In a friction torque limiter, disc springs press on a plate that spreads their force over a friction facing. The plate turns with the hub and slides along it as the facing wears.

- Hub: 40 mm diameter with two flats 37 mm apart.
- Facing: 72 mm outside, 49 mm inside.
- Springs: 1,700 N, bearing on the plate close to the hub, at about 42 mm diameter.
- Torque through this plate: half of the limiter's 33 N·m.
- Room: up to 100 mm in diameter and 4.5 mm along the axis.
- Dry running; the surface must not rust onto the facing.
- Two a year.

The springs push near the hub while the facing pushes back at 60 mm mean diameter, so the plate is bent like a dish. Over that 9 mm lever the ring is twisted with 1,700 x 9 / 2π = 2.4 N·m. At 4 mm thickness that is nearly 60 MPa at the eye's edge. At 2 mm it would be four times the stress and eight times the deflection, and the facing would wear at its inner edge.

Thickness also helps the drive. The eye copies the hub with 0.2 mm of play: 40.2 mm round, 37.2 mm across two flats. Taking 16.5 N·m, the flats bear at a mean of roughly 54 MPa, and the plate still slides freely. Flats need no key and are simple to mill.

The disc is turned from C45 to 89 mm, so it covers the whole facing. Yellow zinc plating keeps the rust away.

The model, in CadQuery:

```python
"""Pressure plate."""

import cadquery as cq

LIMITER_D = 89
HUB_D = 40
HUB_FLATS = 37
PRESSURE_T = 4


def hub_eye(thickness):
    """The bore with two flats that keys a disc to the limiter's hub."""
    bore = cq.Workplane("XY").circle(HUB_D / 2 + 0.1).extrude(thickness)
    flats = cq.Workplane("XY").rect(LIMITER_D, HUB_FLATS + 0.2).extrude(thickness)
    return bore.intersect(flats)


result = (
    cq.Workplane("XY")
    .circle(LIMITER_D / 2)
    .extrude(PRESSURE_T)
    .cut(hub_eye(PRESSURE_T))
)
```
